The strap nearest the elbow closes the right arm cuff, and the wearer pulls it shut with the left hand. Angles run round the arm from its top, down the outer side; lengths run along the arm from the shoulder.

It is sewn to a plastic shell that covers 40 to 230 degrees; beyond that it spans the gap, with the cuff's foam liner beneath. The liner also lies inside the shell, and reaches 3 mm or more past its elbow edge. Round the outside, the closed cuff measures about 390 mm. The shell's elbow edge runs on a slant: it would lie at 240 mm on top, 262 outside, 250 underneath and 228 inside. The next strap's edge lies at 171, 192, 197 and 176 mm in the same places. Keep 10 mm clear of it.

At worst the closure holds 70 N, and it must adjust to thinner arms. Sweat, dust, several openings a day. 500 a year.

Underneath and inside, only about 50 mm lie between the shell's edge and the next strap. A 40 mm band fits there. It overlaps the shell's edge by 2 mm, which covers the plastic rim from outside, and still leaves 11 mm to its neighbour at the narrowest place. Inside, the liner keeps the rim off the arm.

The band follows the shell's slant, so its edges are curved in the flat and stock webbing won't do. It is cut by laser from 1.5 mm polyester, which also melts the edges so that they don't fray.

It starts 60 degrees before the top and ends 9 degrees past it, one full turn later. The two ends lap by 69 degrees, or 75 mm, on the top and inner side, where the other hand reaches. Hook and loop on 75 × 40 mm see 70 / 3,000 = 0.02 N/mm² in shear, a small part of what they hold. Pulling further round fits a thinner arm.

The part in build123d (millimetres):

```python
"""Right lower strap: x points up to the top of the arm, y to its outer side, and z along it from the shoulder."""

import math
from functools import cache
from itertools import accumulate
from build123d import *

CUFF_R = 61
CUFF_FLAT = 28
CUFF_SIDE = 6
SHELL_T = 2
BAND_T = 1.5
BAND_OFF = (SHELL_T + BAND_T) / 2
STRAP_LAP, STRAP_END, STRAP_PLY = 60, 369, BAND_T + 0.1  # degrees from the top: each strap laps its own start by 75 mm
LOWER_BAND = (227, 5, 17, 40)


def polar(r, angle, about=(0, 0)):
    return about[0] + r * math.cos(math.radians(angle)), about[1] + r * math.sin(math.radians(angle))


def run(move):
    return move[0] * math.radians(abs(move[1])) if isinstance(move, tuple) else move


def station(path, s, right=0):
    """Place and heading at the length s along a path, moved to its right."""
    (x, y, heading), *moves = path
    for k, move in enumerate(moves):
        length = s if k == len(moves) - 1 else min(s, run(move))
        if isinstance(move, tuple):
            radius = math.copysign(move[0], move[1])
            centre = polar(radius, heading + 90, (x, y))
            heading += math.degrees(length / radius)
            x, y = polar(radius, heading - 90, centre)
        else:
            x, y = polar(length, heading, (x, y))
        s -= length
    return *polar(right, heading - 90, (x, y)), heading


def stretches(path, start, end):
    """The (from, to, move) of a path between two lengths."""
    marks = [-math.inf, *accumulate(map(run, path[1:-1])), math.inf]
    return [(max(a, start), min(b, end), move) for a, b, move in zip(marks, marks[1:], path[1:]) if min(b, end) - max(a, start) > 1e-6]


def band(path, thick, start=0, end=None):
    """The plan of a sheet that follows a path."""
    end = sum(map(run, path[1:])) if end is None else end
    with BuildSketch() as plan:
        with BuildLine():
            for a, b, move in stretches(path, start, end):
                for right in (-thick / 2, thick / 2):
                    points = [station(path, s, right)[:2] for s in (a, (a + b) / 2, b)]
                    ThreePointArc(*points) if isinstance(move, tuple) else Line(points[0], points[2])
            for s in (start, end):
                Line(*(station(path, s, right)[:2] for right in (-thick / 2, thick / 2)))
        make_face()
    return plan.sketch


def rolled(path, thick, pattern):
    """A flat pattern (x along the path, y up) rolled along the path."""
    face = pattern.face()
    box = face.bounding_box()
    plain = box.size.X * box.size.Y - face.area < 1e-3
    rim, tightest = 0 if plain else 0.3, min(move[0] for move in path[1:] if isinstance(move, tuple))
    with BuildPart() as sheet:
        with BuildSketch(Plane.XY.offset(box.min.Y - rim)):
            add(band(path, thick, box.min.X - rim, box.max.X + rim))
        extrude(amount=box.size.Y + 2 * rim, dir=(0, 0, 1))
    solid = sheet.part.solid()
    for wire in [] if plain else [face.outer_wire(), *face.inner_wires()]:
        knife = []
        for edge in wire.edges():
            count = max(int(edge.length / min(2, tightest / 4)), 12)
            points = [edge @ (k / count) for k in range(count + 1)]
            rails = [Edge.make_spline([(*station(path, p.X, right)[:2], p.Y) for p in points], parameters=list(range(count + 1))) for right in (-thick / 2 - 0.05, thick / 2 + 0.05)]
            knife.append(Face.make_surface_from_curves(*rails))
        solid = min(solid.split(Shell(knife), keep=Keep.ALL).solids(), key=lambda s: abs(s.volume - face.area * thick) + 1e6 * (s.bounding_box().size.Z > box.size.Y + rim))
    return Part([solid])


def cuff_path(off):
    """From the top of the arm down its outer side and round, so far outside the middle of the shell."""
    corner = CUFF_R - CUFF_FLAT / 2
    lap = [(corner + off, 90), CUFF_FLAT, (corner + off, 90), CUFF_SIDE, (CUFF_R + off, 180)]
    return [(CUFF_R + off, -SHELL_T / 2 - corner - CUFF_SIDE / 2, 90), CUFF_SIDE / 2, *lap, CUFF_SIDE, *lap[:2]]


def strap_path(off):
    """The same way, but begun before the top and closed over itself."""
    (x, y, _), _, *down, (r, _), _, (corner, _), _ = cuff_path(off)
    under, over = r - STRAP_PLY / 2, r + STRAP_PLY / 2
    return [(*polar(under, -STRAP_LAP, (x - under, y - CUFF_SIDE / 2)), 90 - STRAP_LAP), (under, STRAP_LAP), CUFF_SIDE, *down, (over, 180), CUFF_SIDE, (corner + STRAP_PLY, 90)]


def cuff_round(off):
    return 2 * math.pi * off + math.pi * (2 * CUFF_R - CUFF_FLAT / 2) + CUFF_FLAT + 2 * CUFF_SIDE


def cuff_edge(off, skewed, way, start, end, inset=0):
    """Points along the shoulder edge (way -1) or elbow edge (way 1) of a skewed band, between two angles from the top."""
    middle, down, out, width = skewed
    angles = [start + (end - start) * k / 12 for k in range(13)]
    return [(cuff_round(off) * a / 360, middle - down * math.cos(math.radians(a)) + out * math.sin(math.radians(a)) + way * (width / 2 - inset)) for a in angles]


def between(*edges):
    """A pattern bounded by smooth edges, with a straight cut from the end of each to the start of the next."""
    with BuildSketch() as pattern:
        with BuildLine():
            for edge, after in zip(edges, edges[1:] + edges[:1]):
                Spline(*edge) if len(edge) > 2 else Line(*edge)
                Line(edge[-1], after[0])
        make_face()
    return pattern.sketch


def cuff_band(path, off, thick, skewed, start, end, top=0):
    """A skewed band along a path that passes the top of the arm at the length top."""
    edges = cuff_edge(off, skewed, -1, start, end), cuff_edge(off, skewed, 1, end, start)
    return path, thick, between(*[[(top + s, h) for s, h in edge] for edge in edges])


def strap(skewed, start=-STRAP_LAP, end=STRAP_END):
    path = strap_path(BAND_OFF)
    return cuff_band(path, BAND_OFF, BAND_T, skewed, start, end, run(path[1]) + CUFF_SIDE / 2)


def lower_strap():
    return strap(LOWER_BAND)


@cache
def make_right_lower_strap():
    return rolled(*lower_strap())


result = make_right_lower_strap()
```
